- Carries an electrical socket and an air coupling on the side of a loader's ram, just above the gripper.
- Datum: midway between two 16 mm holes in the ram's side, 32 mm apart along the ram. Cable and hose come out of them.
- Both connectors screw in from the front: thread M16 × 1.5, 12 mm long, with a 19 mm hexagon.
- A T-slot runs through both holes, along the ram: mouth 6.2 mm, depth 9.2 mm, for M6 slot nuts.
- The ram's side is 66 mm wide.
- Plugs are pushed in and pulled out by hand; air is at 6 bar.
- Coolant mist and chips.
- 60 a year.

The connectors need full thread and must not press on the ram behind, so the plate is 12 mm thick, as long as their threads. Their two holes stand 32 mm apart, straight in front of the ram's.

The slot already runs along the same line, so two M6 screws at ±40 mm hold the plate without another hole in the ram. That distance keeps their heads more than 7 mm clear of the hexagons, which leaves room for a spanner. The counterbores are 8 mm deep. With 4 mm left under the head, an M6 × 12 screw enters the slot by 8 mm and stops before its floor.

At 100 × 36 mm the plate stays well inside the ram's side. It is milled on both sides from 6061, then tapped and counterbored, and anodised against coolant.

CAD program (build123d, mm):

```python
"""Socket plate."""

from functools import cache
from build123d import *

CLEAR = {3: 3.4, 4: 4.5, 5: 5.5, 6: 6.6, 8: 9}  # ISO 273, medium
HEAD_BORE = 11  # DIN 974 counterbore for M6
SLOT_HEAD_DEPTH = 8
HEAD_DEPTH = 7
SOCKET_PLATE = (100, 36, 12)
SOCKET_SPAN = 32
SOCKET_SCREW_SPAN = 80
PORT = (16, 1.5)


def pair(span):
    return (-span / 2, span / 2)


def spots(places, points, z=0):
    """A place at each point, at height z, in each of the frames."""
    return [place * Pos(x, y, z) for place in places for x, y in points]


HERE = [Location()]
TOOL_PORTS, SOCKET_PLATE_SCREWS = [(x, 0) for x in pair(SOCKET_SPAN)], [(x, 0) for x in pair(SOCKET_SCREW_SPAN)]


def sink(places, d, depth):
    """Round holes that go in from each place, against its z."""
    with Locations(*places):
        Cylinder(d / 2, depth, align=(Align.CENTER, Align.CENTER, Align.MAX), mode=Mode.SUBTRACT)


def pierce(points, d, thickness):
    sink(spots(HERE, points, thickness), d, thickness)


def counterbore(points, thickness, depth=HEAD_DEPTH, size=6, head=HEAD_BORE):
    pierce(points, CLEAR[size], thickness)
    sink(spots(HERE, points, thickness), head, depth)


def slab(length, width, thickness, at=(0, 0, 0), mode=Mode.ADD):
    with Locations(at):
        Box(length, width, thickness, align=(Align.CENTER, Align.CENTER, Align.MIN), mode=mode)


@cache
def make_socket_plate():
    with BuildPart() as cover:
        slab(*SOCKET_PLATE)
        pierce(TOOL_PORTS, PORT[0], SOCKET_PLATE[2])
        counterbore(SOCKET_PLATE_SCREWS, SOCKET_PLATE[2], SLOT_HEAD_DEPTH)
    return cover.part


result = make_socket_plate()
```
